Design the hinged part that lifts a balance's adjusting weight off the weighing cell and parks it. A cam below drives it. Sizes are from the cam shaft's axis, which runs crosswise under the weight.

- **Cam:** a roller 63 mm long. Its top is 8.25 mm above the axis when up, 4.5 mm lower when down.
- **Weight:** parked with its axis at 25.75 mm; body 28 mm across and 42 mm long. Lift it by its 4 mm tips, free from 33.9 mm outward either side. Going down, it lands on the cell after 2 mm, and this part must then let go completely.
- **Hinge:** 4 mm pin, 22 mm behind, height 23.25 mm, in uprights 72 mm apart inside.
- **Obstacles:** fixed posts at ±26 mm, from 12.8 mm behind; the cell's carrier arms at ±25 mm, from height 13.25 mm up.

Two springs press the parked weight down with 6 N each; it weighs 2.1 N itself. Dry, 10 to 30 °C. No press tools, please, at 4,000 a year.

The notches carry 2 x 6 + 2.1 = 14.1 N. I place them straight above the cam, so the load goes down into the roller and the hinge pin carries little.

The part is a U of 1.5 mm stainless steel 304, laser-cut with two bends. The cam rubs on its underside, where a coating would wear off; stainless needs none.

- **Cheeks:** 71.2 mm apart outside, 0.4 mm per side inside the uprights, so the part cannot wander. They pass outside the posts and carrier arms.
- **Notches:** 90° vees, which centre the 4 mm tips each time. At the bottom of the stroke they have sunk over 4 mm and the weight only 2 mm, so the tips are free.
- **Floor:** 16 mm front to rear, flat on the cam. It ends 8 mm behind the axis, short of the posts, and passes 2 mm under the parked weight.
- **Rear arms:** only the upper part of each cheek runs on to the pin, in a 4.2 mm hole.

CAD program (CadQuery, mm):

```python
"""Lifter, drawn raised. The cam shaft's axis lies along x at y = 32, z = 25.75; y runs to the rear, z up."""

from math import sqrt
import cadquery as cq

SHEET = 1.5
WEIGHT_Y = 32
WEIGHT_Z = 51.5
TIP_D = 4
LIFTER_X, LIFTER_Y, LIFTER_Z, LIFTER_TOP, HINGE, PIN_D = 35.6, (24, 40, 59), 34, 53, (54, 49), 4


def block(half, ys, z0, z1):
    return cq.Workplane("XY", origin=(0, ys[0], z0)).box(
        2 * half, ys[1] - ys[0], z1 - z0, centered=(True, False, False)
    )


def vee(d, z):
    """A square notch in which a journal of diameter d lies at height z."""
    apex = z - d / sqrt(2)
    return (
        cq.Workplane("YZ")
        .polyline([(WEIGHT_Y, apex), (WEIGHT_Y + 8, apex + 8), (WEIGHT_Y - 8, apex + 8)])
        .close()
    )


def channel(half, ys, z0, z1):
    outside = block(half, ys, z0, z1).edges("|Y and <Z").fillet(2 * SHEET)
    inside = block(half - SHEET, ys, z0 + SHEET, z1).edges("|Y and <Z").fillet(SHEET)
    return outside.cut(inside)


front, floor, rear = LIFTER_Y
pin_hole = cq.Workplane("YZ").center(*HINGE).circle(PIN_D / 2 + 0.1).extrude(LIFTER_X, both=True)
lifter = (
    channel(LIFTER_X, (front, rear), LIFTER_Z, LIFTER_TOP)
    .cut(block(LIFTER_X, (floor, rear), LIFTER_Z, HINGE[1] - 5))
    .cut(vee(TIP_D, WEIGHT_Z).extrude(LIFTER_X, both=True))
    .cut(pin_hole)
)

result = lifter
```
